The sides of a low transport robot need a housing that takes kicks but little of the payload, under a deck of 528 x 628 mm with 90 mm corners whose underside is 251 mm above the floor. From the deck's centre and the floor, castors sweep 64 mm about points 186 mm to the sides and 230 mm ahead and behind; one scanner looks out below the housing at 48 mm, and another at 158 mm, all round the front and back to 140 mm ahead of centre. Openings are also needed for lamps round the corners at 222 mm; at the rear for contacts of 114 x 15 mm at 208.5 and 123.5 mm, a 24 mm socket at 166 mm, with one M3 screw 9.5 mm left of its middle and 12 mm above and another as far right and below, and a 78 mm cup 119 mm right of it; on the right for a like cup 50 mm behind centre at 205 mm; and 160 mm behind centre for 19 mm buttons, right at 153 mm, left at 153 and 121 mm. 200 a year.

At 200 a year a press tool or mould of this size is hard to pay back, so the housing is one strip of 1.5 mm DC01. The laser cuts every opening while it is flat. Then the four corners are rolled, and the butt seam in the middle of the front is welded and ground flush before powder coating.

It measures 520 x 612 mm, just inside the deck's edge. The 95 mm corners follow the castors: their sweep reaches 92 mm from the corner's centre, and the inside face lies at 93.5. The lower edge is 55 mm up, above the low scanner's plane, and the strip is 196 mm high.

By itself that free edge is too weak for a kick. Take 500 N in the middle of a side's 422 mm flat, shared by the lowest 100 mm of sheet and only resting at both ends, as the bare corners give: 500 x 422 / 4 = 52,750 N mm on a section modulus of 37.5 mm3 gives about 1,400 MPa, and DC01 yields at 280 at most. So before coating, four S235 steel ribs 8 mm deep and 12 mm high are welded inside at 83 mm above the floor, 420 mm long on the sides and 328 mm on the front and rear; they raise the modulus to 270 mm3 and bring the stress down to about 195 MPa, where S235 yields at 235. Ribs only 5 mm high would give 123 mm3 and about 430 MPa. The ribs are pieces of their own, 1.1 kg together, and their designer is asked for this size; the strip modelled below has no opening in their band, 77 to 89 mm above the floor.

The front scanner's slot is 34 mm high with 6 mm corners, and runs unbroken round the front. The lamp windows are 18 mm high with round ends. The contact openings have 0.3 mm of play all round, so the holders locate in them.

CAD program (build123d, mm):

```python
"""Shell."""

from build123d import *

SIDES = (-1, 1)  # left, right
CORNERS = ((-1, -1), (1, -1), (1, 1), (-1, 1))  # rear left, rear right, front right, front left
CLEARANCE = {3: 3.4, 4: 4.5, 5: 5.5, 6: 6.6, 8: 9}  # ISO 273, medium
HEIGHT = 255
DECK_T = 4
DECK_Z = HEIGHT - DECK_T
SHELL_W, SHELL_L, SHELL_R, SHELL_Z = 520, 612, 95, 55
SHEET_T = 1.5
SHELL_H = DECK_Z - SHELL_Z
WALL_X, WALL_Y, WALL_R = SHELL_W / 2 - SHEET_T, SHELL_L / 2 - SHEET_T, SHELL_R - SHEET_T  # inside faces
CORNER_X, CORNER_Y = SHELL_W / 2 - SHELL_R, SHELL_L / 2 - SHELL_R
WINDOW_Z, WINDOW_H, WINDOW_ARC = 222, 18, 50  # degrees between the centres of its round ends
SLOT_Z, SLOT_H, SLOT_END_Y, SLOT_R = 158, 34, 140, 6  # scanner slot, right round the front
PANEL_Z, CONTACT_PITCH = 166, 85
CONTACT_Z = (PANEL_Z + CONTACT_PITCH / 2, PANEL_Z - CONTACT_PITCH / 2)  # plus, minus
HOLDER_L = 114
HOLDER_H = 15
HOLDER_PLAY = 0.3
SOCKET_HOLE_D = 24
SOCKET_SCREWS = [(-9.5, 12), (9.5, -12)]
STOP_X = 119
CUP_RIM_D = 78
BUTTON_Y = -160
BUTTON_Z = (153, 121)
BUTTON_HOLE_D = 19.2
BUTTON_AT = {"power": (-1, BUTTON_Z[0]), "reset": (-1, BUTTON_Z[1]), "release": (1, BUTTON_Z[0])}  # the brake release in the right wall
ISOLATOR_Y, ISOLATOR_Z = -50, 205


def corner(k, z=0):
    """The centre of a rounded corner of the shell, with y along the diagonal."""
    sx, sy = CORNERS[k]
    return Location((sx * CORNER_X, sy * CORNER_Y, z), (0, 0, 135 + 90 * k))


def make_window_cutter():
    """A round-ended band that lies along a corner of the shell."""
    with BuildPart() as band:
        with BuildSketch(Plane.YZ.rotated((0, 0, -WINDOW_ARC / 2))):
            with Locations((SHELL_R, 0)):
                Rectangle(8, WINDOW_H)
        revolve(axis=Axis.Z, revolution_arc=WINDOW_ARC)
        for side in SIDES:
            with BuildSketch(Plane.ZX.rotated((0, 0, side * WINDOW_ARC / 2)).offset(SHELL_R - 4)):
                Circle(WINDOW_H / 2)
            extrude(amount=8)
    return band.part


cutter = make_window_cutter()
with BuildPart() as shell:  # one strip, rolled round; its butt seam in the middle of the front is welded and ground flush
    with BuildSketch(Plane.XY.offset(SHELL_Z)):
        RectangleRounded(SHELL_W, SHELL_L, SHELL_R)
        RectangleRounded(2 * WALL_X, 2 * WALL_Y, WALL_R, mode=Mode.SUBTRACT)
    extrude(amount=SHELL_H)  # no openings from 77 to 89 mm above the floor, where the separate ribs are welded inside
    with Locations(*[corner(k, WINDOW_Z) for k in range(4)]):
        add(cutter, mode=Mode.SUBTRACT)
    with BuildSketch(Plane.YZ):
        with Locations((SLOT_END_Y, SLOT_Z)):
            RectangleRounded(SHELL_L / 2, SLOT_H, SLOT_R, align=(Align.MIN, Align.CENTER))
    extrude(amount=SHELL_W, both=True, mode=Mode.SUBTRACT)
    with BuildSketch(Plane.XZ.offset(WALL_Y)):
        with Locations(*[(0, z) for z in CONTACT_Z]):
            Rectangle(HOLDER_L + 2 * HOLDER_PLAY, HOLDER_H + 2 * HOLDER_PLAY)
        with Locations((0, PANEL_Z)):
            Circle(SOCKET_HOLE_D / 2)
            with Locations(*SOCKET_SCREWS):
                Circle(CLEARANCE[3] / 2)
        with Locations((STOP_X, PANEL_Z)):
            Circle(CUP_RIM_D / 2)
    extrude(amount=SHEET_T, mode=Mode.SUBTRACT)
    for side, z in BUTTON_AT.values():
        with BuildSketch(Plane.YZ.offset(side * WALL_X)):
            with Locations((BUTTON_Y, z)):
                Circle(BUTTON_HOLE_D / 2)
        extrude(amount=side * SHEET_T, mode=Mode.SUBTRACT)
    with BuildSketch(Plane.YZ.offset(WALL_X)):
        with Locations((ISOLATOR_Y, ISOLATOR_Z)):
            Circle(CUP_RIM_D / 2)
    extrude(amount=SHEET_T, mode=Mode.SUBTRACT)

result = shell.part
```
